- Connects the elbow of a 10 kg robot arm to its wrist, with a wire bundle of 6 mm inside.
- Datum: the shoulder face on the elbow. The wrist's shoulder face is 406 mm away on the same axis.
- From each face a spigot of 79.7 mm diameter reaches 25 mm inward. It has six radial M3 threads, 12.5 mm from its face, the first at 30°.
- Both shoulders are 85 mm across; no step should catch a sleeve.
- Two band clamps for a conduit, 12 mm wide, sit 32 and 382 mm from the datum. They can be had for any diameter.
- Bending: up to 260 N m at the elbow end.
- Touched by people, splashed at times; the arm's joints have to carry its weight.
- 400 are needed a year.

Low weight and a straight line between two spigots point to drawn aluminium tube, sawn to 406 mm, drilled and anodised. It needs no mould and no turning.

I take 85 x 2.5 mm. The outside is flush with both shoulders, and the 80 mm bore leaves 0.15 mm all round the spigots for glue and for the scatter of a raw bore.

The weakest section is the row of screw holes at the elbow. With six countersinks taken out, about 11,000 mm³ of section modulus remains: 260,000 / 11,000 = 24 MPa, far below what 6063-T6 bears.

Glue spreads the load round the lap, and six M3 screws at each end hold the tube while it cures and back it up afterwards. Their heads are countersunk to 6.7 mm. The cone is under 1.7 mm deep, so the 2.5 mm wall still has a straight edge below it, and nothing stands out.

The model, in CadQuery:

```python
"""Forearm tube."""

import cadquery as cq

FOREARM = 572  # J3 to J4
BRANCH_X = 64
D, WALL = 85, 2.5
LAP = 25  # over the spigot at each end
SCREW_M, SCREW_COUNT = 3, 6
WRIST_END = 18
ELBOW_NECK = 84  # J3's axis to the forearm tube
LENGTH = FOREARM - BRANCH_X - WRIST_END - ELBOW_NECK
CLEAR = {2.5: 2.9, 3: 3.4, 4: 4.5, 5: 5.5, 6: 6.6, 8: 9, 10: 11}

r = CLEAR[SCREW_M] / 2
depth = WALL + 0.5
sink = 2.24 * SCREW_M  # a 90 degree countersink's diameter

cutter = (
    cq.Workplane("XZ")
    .polyline([
        (0, 0.5),
        (sink / 2 + 0.3, 0.5),
        (sink / 2 + 0.3, 0.3),
        (r, r - sink / 2),
        (r, -depth),
        (0, -depth),
    ])
    .close()
    .revolve(360, (0, 0), (0, 1))
    .rotate((0, 0, 0), (0, 1, 0), 90)
)

part = cq.Workplane("XY").circle(D / 2).circle(D / 2 - WALL).extrude(LENGTH)

for z in (LAP / 2, LENGTH - LAP / 2):
    for k in range(SCREW_COUNT):
        angle = (k + 0.5) * 360 / SCREW_COUNT  # half a pitch off the x axis
        part = part.cut(cutter.translate((D / 2, 0, z)).rotate((0, 0, 0), (0, 0, 1), angle))

result = part
```
